The lower half of a drone's slide-in battery. Distances run back from the pack's front; heights are from the joint with the upper half, which has 15.7 mm of inside height.

- Four pouch cells, each 95 x 44.4 x 7.2 mm, stacked from 8 mm back. They swell by up to 9 %. Their tabs, at the rear, reach 13 mm each side of the centreline.
- Socket in the front: 22 mm wide, 6.8 high, centred on the joint. Its ears reach 14 mm each side, from 1.1 to 3.5 back, and take the plugging force.
- An end cap joins at 105 mm.
- The tunnel's floor lies 17.05 mm down at the front and 18.03 at 105.
- Guards at the tunnel's mouth stand 24.2 mm from the centreline. Only the right one has a groove, to 24.85 mm, at least 3.6 high, centred 0.6 down. The pack must enter one way up only.
- Flame-retardant; 25,000 a year.

The stack is 28.8 mm high and 9 % of that is 2.6 mm, so the two halves need 31.4 mm inside. This one takes half of it. Flame-retardant polycarbonate with 1 mm walls keeps the outside 48 mm wide, 0.2 mm clear of each guard, and 0.1 mm at the rear flange.

The tunnel's floor falls towards the tail, so two skids under the case grow from 0.4 to 1.3 mm deep. The pack slides on them and stays level. On the right a rib 1.2 mm high stands 0.8 mm proud. It passes the groove, but meets the plain guard if the pack is turned over.

Three ribs on each side centre the cells with 0.3 to 0.4 mm of play a side. Their ends stand 1 mm above the joint and locate the upper half for welding. Ribs behind the socket's ears take the push of the blades.

At the rear a flange gives the cap a flat face to be welded on, with a lip 1.2 mm long to guide it. A 29 mm window there leaves the tabs free.

CAD program (build123d, mm):

```python
"""Case bottom, drawn in its place in the drone: the pack's front is at x = -49, the joint with the upper half at z = 55.8; x points to the rear, y to the right.
It slides and rests on two skids, which follow the tunnel's floor. Ribs on its sides centre the cells, and their ends locate the upper half."""

import math
from build123d import *

def tan(degrees):
    return math.tan(math.radians(degrees))


CORNER, ROOT = 0.6, 0.4  # radii in the mouldings' inside corners: between walls, and at the roots of ribs and bosses
SHUT_OFF = 3.5  # the lean of edges along which a mould's halves shut on each other
TUNNEL = [(-54.6, 26, 38.8, 73), (74, 27.2, 37.6, 74.2)]  # x, half width, floor and roof at both ends
ACROSS = Plane(origin=(0, 0, 0), x_dir=(1, 0, 0), z_dir=(0, -1, 0))  # sketch in x, z; depth along -y


def rect(u0, u1, v0, v1, r=0):
    return [(u0, v0, r), (u1, v0, r), (u1, v1, r), (u0, v1, r)]


def about_v(half):
    """An outline from its half at positive u."""
    return [*half, *((-c[0], *c[1:]) for c in half[::-1] if c[0])]


def about_u(half):
    """An outline from its half at positive v."""
    return [*half, *((c[0], -c[1], *c[2:]) for c in half[::-1] if c[1])]


def around(corners):
    """Each corner as its point, the ways to its two neighbours and its radius."""
    points = [Vector(c[0], c[1]) for c in corners]
    return [(p, (points[k - 1] - p).normalized(), (points[(k + 1) % len(points)] - p).normalized(), (*corners[k], 0)[2]) for k, p in enumerate(points)]


def inset(corners, by, soft=False):
    """The outline with each side moved inward; by is one size, or one for each side."""
    by = by if isinstance(by, list) else [by] * len(corners)
    hand = math.copysign(1, sum(a[0] * b[1] - a[1] * b[0] for a, b in zip(corners, [*corners[1:], corners[0]])))
    moved = []
    for k, (p, back, on, r) in enumerate(around(corners)):
        sine, cosine = hand * on.cross(back).Z, on.dot(back)
        shift = (on * by[k - 1] + back * by[k]) / sine if abs(sine) > 0.2 else Vector(back.Y - on.Y,
                on.X - back.X).normalized() * (hand * (by[k - 1] + by[k]) / 2)
        less = (by[k - 1] + by[k]) / 2 * (sine / (1 - cosine) if soft else math.copysign(1, sine))
        moved.append((p.X + shift.X, p.Y + shift.Y, max(r - less, 0.2) if r else 0))
    return moved


def outline(corners, at=Plane.XY, height=0, soft=False):
    """A closed wire through corners (u, v, radius). Soft corners are blends that begin that far from the corner."""
    bends, turns = [], around(corners)
    room = [min(1, 0.9 * (a[0] - b[0]).length / (a[3] + b[3] or 1e-9)) for a, b in zip(turns, [*turns[1:], turns[0]])]
    for k, (p, back, on, r) in enumerate(turns):
        half = math.radians(back.get_angle(on)) / 2
        setback = r * min(room[k - 1], room[k]) if soft or not r else r / math.tan(half)
        middle = p if soft or not r else p + (back + on).normalized() * (r / math.sin(half) - r)
        bends.append([at.from_local_coords((q.X, q.Y, height)) for q in (p + back * setback, middle, p + on * setback)])
    edges = []
    for bend, following in zip(bends, [*bends[1:], bends[0]]):
        if (bend[0] - bend[2]).length > 1e-6:
            edges.append(Edge.make_bezier(*bend) if soft else Edge.make_three_point_arc(*bend))
        if (bend[2] - following[0]).length > 1e-6:
            edges.append(Edge.make_line(bend[2], following[0]))
    return Wire(edges)


def blend(levels, at=Plane.XY):
    """A ruled loft through (height, outline) levels."""
    return Solid.make_loft([outline(corners, at, height) for height, corners in levels], ruled=True)


def prism(corners, start, end, draft=0, at=Plane.XY):
    """An extrusion that has the outline at start and leans in toward end."""
    if draft:
        return blend([(start, corners), (end, inset(corners, abs(end - start) * tan(draft)))], at)
    return Solid.extrude(Face(outline(corners, at, start)), at.z_dir * (end - start))


def through(corners, half=80):
    """A side view (x, z) extruded to both sides."""
    return prism(corners, -half, half, at=ACROSS)


def both(*solids):
    """Features of the right side, and their mirror images."""
    return [*solids, *(s.mirror(Plane.XZ) for s in solids)]


def join(*solids):
    add([s for shape in solids for s in shape.solids()], clean=False)


def cut(*solids):
    add([s for shape in solids for s in shape.solids()], clean=False, mode=Mode.SUBTRACT)


def common(a, b):
    return Compound(Compound(list(a.solids())).intersect(b).solids())


def rounded(room, way, r=CORNER):
    """A room with a radius all round the end that lies that way."""
    return room.fillet(r, room.faces().sort_by(Axis((0, 0, 0), way))[-1].edges())


def inside_corners(part, where):
    """The edges at which two faces meet in a hollow angle, chosen by their middles."""
    sides, corners = {}, []
    for face in part.faces():
        for edge in face.edges():
            sides.setdefault(edge, []).append(face)
    for edge, faces in sides.items():
        if len(faces) == 2 and where(middle := edge @ 0.5):
            a, b = (face.normal_at(middle) for face in faces)
            corners += [edge] * (a.cross(b).dot(edge % 0.5) < -0.5)
    return corners


def tunnel_at(x):
    """Half width, floor and roof."""
    (x0, *front), (x1, *rear) = TUNNEL
    return [a + (b - a) * (x - x0) / (x1 - x0) for a, b in zip(front, rear)]


def floor_at(x):
    return tunnel_at(x)[1]


PACK_FRONT = -49
PACK_BACK = 56
PACK_HALF = 24
PACK_FOOT = 39.1
PACK_TOP = 72.5
PACK_WALL = 1
PACK_MID = (PACK_FOOT + PACK_TOP) / 2
PACK_PLAN = about_u([(PACK_FRONT, PACK_HALF - 3, 1.8), (PACK_FRONT + 6, PACK_HALF, 1.8), (PACK_BACK, PACK_HALF, 1.6)])
SOCKET_HALF = 11
SOCKET_HIGH = 3.4
SKID_Y = 12.2
SOCKET_EAR, SOCKET_EAR_X = 14, (PACK_FRONT + 1.1, PACK_FRONT + 3.5)  # its ears lie between the front wall and a rib of each half
RIM_HALF, RIM_FOOT, RIM_TOP, LIP = PACK_HALF + 0.1, 38.3, 73.6, 1.2  # the flat face on which the cap is welded, and the lips that reach into it
KEY_X, KEY_Y, KEY_HIGH = (-42.5, -24), 24.8, 1.2  # the rib on the right side, which lets the battery in one way up only
CAP_WALL = 1.2


def pack_body(side, wall=0):
    """The upper (1) or lower (-1) half of the case. Its tapered nose finds the way between the guards."""
    plan, high = inset(PACK_PLAN, wall), PACK_TOP - PACK_MID - wall
    return blend([(PACK_MID, plan), (PACK_MID + side * (high - 1), inset(plan, 0.2)), (PACK_MID + side * high, inset(plan, 0.2 + (0.4 if wall else 0.9)))])


def pack_room(side):
    plan = [(x, y, 1.2) for x, y, _ in inset(PACK_PLAN, PACK_WALL)]
    return rounded(blend([(PACK_MID, plan), (PACK_MID + side * (PACK_TOP - PACK_MID - PACK_WALL), inset(plan, 0.2))]), (0, 0, side), PACK_WALL / 2)


def pack_notches(side):
    """Half of the socket's opening in the front wall, and half of the leads' window in the rear wall."""
    notches = (PACK_FRONT, SOCKET_HALF + 0.35, SOCKET_HIGH, SHUT_OFF), (PACK_BACK, 22.3 if side > 0 else 14.5, PACK_TOP - PACK_MID - PACK_WALL, 1)
    return [prism(rect(x - 2, x + 2, -half, half), PACK_MID - side, PACK_MID + side * high, lean) for x, half, high, lean in notches]


def case_rim(side):
    """Half of the flange at the rear, on whose flat face the cap is welded."""
    edge = RIM_TOP if side > 0 else RIM_FOOT
    rim = lambda less: about_v([(RIM_HALF - less, PACK_MID), (RIM_HALF - 0.2 - less, edge - side * less, 1.8)])
    return blend([(PACK_BACK - 2.6, rim(1.4)), (PACK_BACK - 1, rim(0)), (PACK_BACK, rim(0))], Plane.YZ)


def case_lip(side):
    face, half = (RIM_TOP - CAP_WALL - 0.05, 19.5) if side > 0 else (RIM_FOOT + CAP_WALL + 0.12, 22.7)
    return prism(rect(-half, half, face - side * PACK_WALL, face, 0.3), PACK_BACK, PACK_BACK + LIP, at=Plane.YZ)


def socket_ribs(side):
    """The right ear's pocket: a rib behind it, out to the side wall, and a tie to the front wall."""
    root, back, tie = PACK_MID + side * (PACK_TOP - PACK_MID - 0.5), SOCKET_EAR_X[1] + 0.05, SOCKET_EAR + ROOT
    ribs = rect(back, back + PACK_WALL, SOCKET_HALF + 0.2, PACK_HALF), rect(PACK_FRONT, back + 0.4, tie, tie + PACK_WALL)
    return [common(prism(rib, PACK_MID, root, -0.5), pack_body(side, 0.5)) for rib in ribs]


def case_half(side):
    with BuildPart() as half:
        join(pack_body(side), case_rim(side))
        cut(pack_room(side))
        join(*both(*socket_ribs(side)))
        fillet(inside_corners(half.part, lambda middle: middle.X < 0), ROOT)
        cut(*pack_notches(side))
        join(case_lip(side))
    return half.part


inner, (start, end) = PACK_HALF - PACK_WALL, (PACK_FRONT + 9, PACK_BACK - 1.5)
skid = [(start - 3, PACK_FOOT + 0.5), (start - 3, PACK_FOOT), *((x, floor_at(x) + 0.02) for x in (start, end)), (end, PACK_FOOT + 0.5)]
with BuildPart() as bottom:
    join(case_half(-1), prism(rect(*KEY_X, PACK_HALF - 0.6, KEY_Y), PACK_MID, PACK_MID - KEY_HIGH))
    join(*both(common(through(skid), prism(rect(-60, 60, SKID_Y - 0.5, SKID_Y + 0.5), PACK_FOOT + 0.5, PACK_FOOT - 3, 1))))
    for x in (-35, 5, 45):
        join(*both(prism(rect(x - 0.4, x + 0.4, inner - 0.4, inner + 0.3), PACK_MID, PACK_FOOT + PACK_WALL - 0.1, -0.5),
                   prism(rect(x - 0.4, x + 0.4, inner - 0.4, inner - 0.05), PACK_MID, PACK_MID + 1)))

result = bottom.part
```
